- Carries a motor driver board on a sealed bulkhead, and leads about 20 W from its power transistors into that wall.
- Datum: the bulkhead's flat face, with x and y from its centre.
- Board: its underside is 7 mm above the face. Four M3 holes at x = ±35, y = -27 and 12. Hexagon standoffs with 6 mm male threads clamp the 1.6 mm board.
- The board has no copper within 3.5 mm of these holes. Elsewhere its underside is live, with solder tails.
- Transistor area: x from -22 to 22, y from -29 to -13. A thermal pad there, 1 mm thick when free, is to be squeezed to 0.8 mm.
- Bulkhead: M3 threads 4.5 mm deep at x = ±22, y = 2. The flat is 124 mm across. A connector's tail, 12.7 mm in diameter, stands out at (34, 29.5).
- Dry air inside the hull. Yearly need: 120.

Two heights matter here: 7 mm where the board rests, and 6.2 mm under the transistors, so that the pad is squeezed from 1 to 0.8 mm. Milling both from flat 6061-T6 bar in one piece keeps their difference exact.

The four bosses are 7 mm across and touch the board only where it has no copper. Their M3 holes take the standoffs. The raised pad is 44 × 16 mm. Through 0.8 mm of a 5 W/mK pad, 20 W costs 20 × 0.0008 / (5 × 0.0007) = 4.6 K.

Elsewhere the plate is 2.5 mm thick, which leaves 4.5 mm below the live underside. Two countersunk holes let the screw heads lie flush. The outline is 77 × 46 mm and ends 7.7 mm short of the connector's tail.

The part in CadQuery (millimetres):

```python
"""Heat plate."""

import cadquery as cq

CLEARANCE = {2.5: 2.9, 3: 3.4, 4: 4.5}
SUNK_HEAD = {2.5: 5.6, 3: 6.72}  # ISO 10642
BOARD_HOLES = [(x, y) for x in (-35, 35) for y in (-27, 12)]
HEAT_PLATE_T, HEAT_BOSS_H, HEAT_BOSS_D, HEAT_PAD = 2.5, 7, 7, (-22, -29, 22, -13)  # the bosses touch the board only where it has no copper
PAD_GAP = 0.8
HEAT_SCREWS = [(-22, 2), (22, 2)]


def rectangle(outline, corner):
    x0, y0, x1, y1 = outline
    sketch = cq.Sketch().rect(x1 - x0, y1 - y0).vertices().fillet(corner)
    return cq.Workplane("XY").center((x0 + x1) / 2, (y0 + y1) / 2).placeSketch(sketch)


HEAT_OUTLINE = (BOARD_HOLES[0][0] - HEAT_BOSS_D / 2, BOARD_HOLES[0][1] - HEAT_BOSS_D / 2, BOARD_HOLES[-1][0] + HEAT_BOSS_D / 2, BOARD_HOLES[-1][1] + HEAT_BOSS_D / 2)

plate = rectangle(HEAT_OUTLINE, HEAT_BOSS_D / 2).extrude(HEAT_PLATE_T)
pad = rectangle(HEAT_PAD, 2).extrude(HEAT_BOSS_H - PAD_GAP)
bosses = cq.Workplane("XY").pushPoints(BOARD_HOLES).circle(HEAT_BOSS_D / 2).extrude(HEAT_BOSS_H)

result = (
    plate.union(pad)
    .union(bosses)
    .copyWorkplane(cq.Workplane("XY", origin=(0, 0, HEAT_BOSS_H)))
    .pushPoints(BOARD_HOLES)
    .hole(3)
    .copyWorkplane(cq.Workplane("XY", origin=(0, 0, HEAT_PLATE_T)))
    .pushPoints(HEAT_SCREWS)
    .cskHole(CLEARANCE[3], SUNK_HEAD[3], 90)
)
```
